The lid closes the battery case of a drone for good, and the pack then slides nose first into a tunnel. Take the nose end, the centreline and the case's rim as datum. The ABS case is 30 × 87 mm outside with 2 mm corners and 1.0 mm walls. The tunnel's roof is 1.2 mm above the rim, and its walls stand 0.2 mm off the case's sides. The pouch cells are 27 mm wide, begin 10.5 mm from the nose and lie 1.5 mm below the rim, a space that they need for swelling. Ahead of them a charging board stands across the case, 25 mm wide, 5.0 to 5.8 mm from the nose. Its micro USB-B socket, 7.6 × 2.6 mm, is centred 7.1 mm from the nose and rises 0.8 mm above the rim. The board itself ends level with the rim, and so does the battery socket, which fills a gap 10 mm wide in the rim at the middle of the nose. Fingers press on the lid whenever the pack is changed. 60,000 packs a year are planned.

The roof leaves 1.2 mm, so the lid is a 1.0 mm plate and keeps 0.2 mm to slide. It covers the case's full 30 × 87 mm and rests on its rim. It is ABS like the case, so the two can be welded ultrasonically, without screws. Flat on flat they would have nothing to start the melt, so a pointed ridge under the lid, 0.3 mm high and 0.4 mm wide, runs along the middle of the rim all round, and stops 0.5 mm short of the battery socket's gap on either side. The ridge melts to a film of about 0.06 mm, which leaves 0.14 mm to slide. The charging board and the battery socket end level with the rim, so a tall one could hold the lid off the weld. Their designers are asked to end both 0.2 mm lower, with the USB socket left where it is.

Nothing may hang down over the cells, since they need the space to swell. The lid is therefore located only at the nose, by two ribs 1.2 mm deep and 8.0 mm long. They fit 0.1 mm inside the side walls and pass 0.4 mm outside the charging board. They begin 2.0 mm from the nose, where the case's rounded inner corners end; from 1.6 mm they would reach into those corners, with only 0.02 mm left. Ribs so short let the lid's tail swing by 0.1 × 81 / 4 = 2 mm, and the tunnel allows 0.2 mm, so the welding nest guides the lid's sides flush with the case as far as the tail.

The socket comes up through an opening of 8.0 × 3.0 mm and ends 0.26 mm below the welded lid's surface, so it does not catch in the tunnel. A 0.6 mm bevel along the nose leads the pack in. The gate is at the tail, away from the sliding nose.

The part in FreeCAD (millimetres):

```python
"""Battery lid. The nose end lies at y = -25, the centreline at x = 0 and the case's rim at z = 27.7."""

import math

import FreeCAD as App
import Part
from FreeCAD import Vector

PLAY = 0.1  # a side, between mouldings
TAIL_Y = 62
PACK_HALF = 15
PACK_Y = (-25, TAIL_Y)
PACK_TOP = 28.7
PACK_WALL = 1
PACK_LEAD = 0.6  # lead-in over its nose
CELL_Y = -14.5
SOCKET_HALF = 5
SOCKET_DEEP = 5
CHARGER_Y = PACK_Y[0] + SOCKET_DEEP + 0.4
CHARGER_USB = (7.6, 2.6)
# The ridge starts the ultrasonic weld, and stops short of the battery socket
RIDGE_HIGH = 0.3
RIDGE_WIDE = 0.4
RIDGE_FLANK = 32
RIDGE_SHORT = 0.5

LID_Z = PACK_TOP - PACK_WALL


def tan(angle):
    return math.tan(math.radians(angle))


def outline(x0, x1, y0, y1, radius, z):
    """A rectangular wire with rounded corners at height z."""
    r = radius
    d = r * (1 - math.sqrt(0.5))
    corners = [
        (Vector(x0, y0 + r, z), Vector(x0 + d, y0 + d, z), Vector(x0 + r, y0, z)),
        (Vector(x1 - r, y0, z), Vector(x1 - d, y0 + d, z), Vector(x1, y0 + r, z)),
        (Vector(x1, y1 - r, z), Vector(x1 - d, y1 - d, z), Vector(x1 - r, y1, z)),
        (Vector(x0 + r, y1, z), Vector(x0 + d, y1 - d, z), Vector(x0, y1 - r, z)),
    ]
    edges = []
    for corner, after in zip(corners, corners[1:] + corners[:1]):
        edges.append(Part.Arc(*corner).toShape())
        edges.append(Part.LineSegment(corner[2], after[0]).toShape())
    return Part.Wire(edges)


def pack_plan(z, inset=0):
    """The pack's outline at height z, moved in by inset."""
    return outline(-PACK_HALF + inset, PACK_HALF - inset, PACK_Y[0] + inset, PACK_Y[1] - inset, 2 - inset, z)


def prism(z0, z1, draft, inset=0):
    """The pack's outline at z0, narrowing by the draft on its way up or down to z1."""
    return Part.makeLoft([pack_plan(z0, inset), pack_plan(z1, inset + abs(z1 - z0) * tan(draft))], True, True)


def block(x0, x1, y0, y1, z0, z1):
    return Part.makeBox(x1 - x0, y1 - y0, z1 - z0, Vector(x0, y0, z0))


def nose_bevel():
    """The lead-in along the top of the pack's nose."""
    x, y, z = -PACK_HALF - 1, PACK_Y[0] - 1, PACK_TOP + 1
    size = PACK_LEAD + 2
    profile = Part.makePolygon([Vector(x, y, z), Vector(x, y + size, z), Vector(x, y, z - size), Vector(x, y, z)])
    return Part.Face(profile).extrude(Vector(-2 * x, 0, 0))


def weld_ridge():
    """It hangs from the lid over the middle of the case's rim, all round except at the battery socket."""
    low, half = LID_Z - RIDGE_HIGH, SOCKET_HALF + RIDGE_SHORT
    outer = prism(LID_Z, low, RIDGE_FLANK, (PACK_WALL - RIDGE_WIDE) / 2)
    inner = prism(LID_Z, low, -RIDGE_FLANK, (PACK_WALL + RIDGE_WIDE) / 2)
    gap = block(-half, half, PACK_Y[0], PACK_Y[0] + PACK_WALL, low - 1, LID_Z + 1)
    return outer.cut(inner).cut(gap)


def make_battery_lid():
    lid = prism(LID_Z, PACK_TOP, 3).cut(nose_bevel())

    # Ribs locate the nose, from where the case's inner corners end; the welding nest guides the tail
    rib = block(PACK_HALF - PACK_WALL - 1.1, PACK_HALF - PACK_WALL - PLAY,
                PACK_Y[0] + PACK_WALL + 1, CELL_Y - 0.5, LID_Z - 1.2, LID_Z)
    lid = lid.fuse([rib, rib.mirror(Vector(0, 0, 0), Vector(1, 0, 0)), weld_ridge()]).removeSplitter()

    # micro USB B
    half = (CHARGER_USB[0] + 0.4) / 2
    y = CHARGER_Y + 0.2
    usb = Part.Face(outline(-half, half, y, y + CHARGER_USB[1] + 0.4, 0.5, LID_Z))
    return lid.cut(usb.extrude(Vector(0, 0, PACK_WALL)))


result = make_battery_lid()
Part.show(result)
```
